- A camera gimbal of 75 g hangs from this part, which itself rests on four soft rubber dampers in a drone's nose.
- Datum: the gimbal's upright pan axis.
- Dampers: at 16 mm to each side and 12 mm fore and aft. Each has a neck of 3.6 mm diameter that is pulled through from below, with a 4.8 mm head above.
- Pan motor: 20 mm across, flat top against the underside, three M2 screws on a 12 mm circle at 30°, 150° and 270°.
- A bundle of 15 fine wires comes up the axis through a soft bush made for a 3 mm hole.
- The gimbal's centre lies 34 mm below. In a hard knock it pulls sideways with 8 N.
- Low weight counts, as does a flat seat for the motor.
- 2,000 a year.

All the interfaces lie in one plane, so a flat plate does it: 1 mm aluminium 5052, cut by laser and tumbled so that no burr cuts the rubber or the wires.

The plate is 41 x 33 mm with 4.5 mm corners, which leaves 2.7 mm of metal round each 3.6 mm damper hole. The motor's three holes are 2.2 mm, and the middle one is 3 mm for the bush. Two slots, 13 x 5 mm, lie beside the motor, clear of its face and of the dampers.

The sideways knock makes 8 x 34 = 272 N·mm, half to each side of the axis. Even if the motor stiffened nothing, the narrowest section between the slots, about 28 mm wide, would see about 30 MPa. That is far below the alloy's yield, so there is no need for flanges or more thickness.

The part in FreeCAD (millimetres):

```python
"""Damper plate. ."""

import math
import FreeCAD as App
import Part
from FreeCAD import Vector

FLAT_PCD = 12
DAMPERS = (16, 12)
PLATE_T = 1


def polar(r, angle):
    return r * math.cos(math.radians(angle)), r * math.sin(math.radians(angle))


FLAT_SCREWS = [polar(FLAT_PCD / 2, a) for a in (30, 150, 270)]
FLEX_D = 3


def slot(x, length, width):
    """Slot along y, centred on (x, 0)."""
    r = width / 2
    h = length / 2 - r
    wire = Part.Wire([
        Part.LineSegment(Vector(x + r, -h, 0), Vector(x + r, h, 0)).toShape(),
        Part.Arc(Vector(x + r, h, 0), Vector(x, h + r, 0), Vector(x - r, h, 0)).toShape(),
        Part.LineSegment(Vector(x - r, h, 0), Vector(x - r, -h, 0)).toShape(),
        Part.Arc(Vector(x - r, -h, 0), Vector(x, -h - r, 0), Vector(x + r, -h, 0)).toShape(),
    ])
    return Part.Face(wire).extrude(Vector(0, 0, PLATE_T))


width = 2 * DAMPERS[0] + 9
depth = 2 * DAMPERS[1] + 9
plate = Part.makeBox(width, depth, PLATE_T, Vector(-width / 2, -depth / 2, 0))
plate = plate.makeFillet(4.5, [e for e in plate.Edges if e.BoundBox.ZLength > PLATE_T / 2])

cuts = [
    Part.makeCylinder(1.8, PLATE_T, Vector(x, y, 0))
    for x in (-DAMPERS[0], DAMPERS[0])
    for y in (-DAMPERS[1], DAMPERS[1])
]
cuts += [Part.makeCylinder(1.1, PLATE_T, Vector(x, y, 0)) for x, y in FLAT_SCREWS]
cuts.append(Part.makeCylinder(FLEX_D / 2, PLATE_T))
cuts += [slot(x, 13, 5) for x in (-29 / 2, 29 / 2)]

result = plate.cut(cuts)
Part.show(result)
```
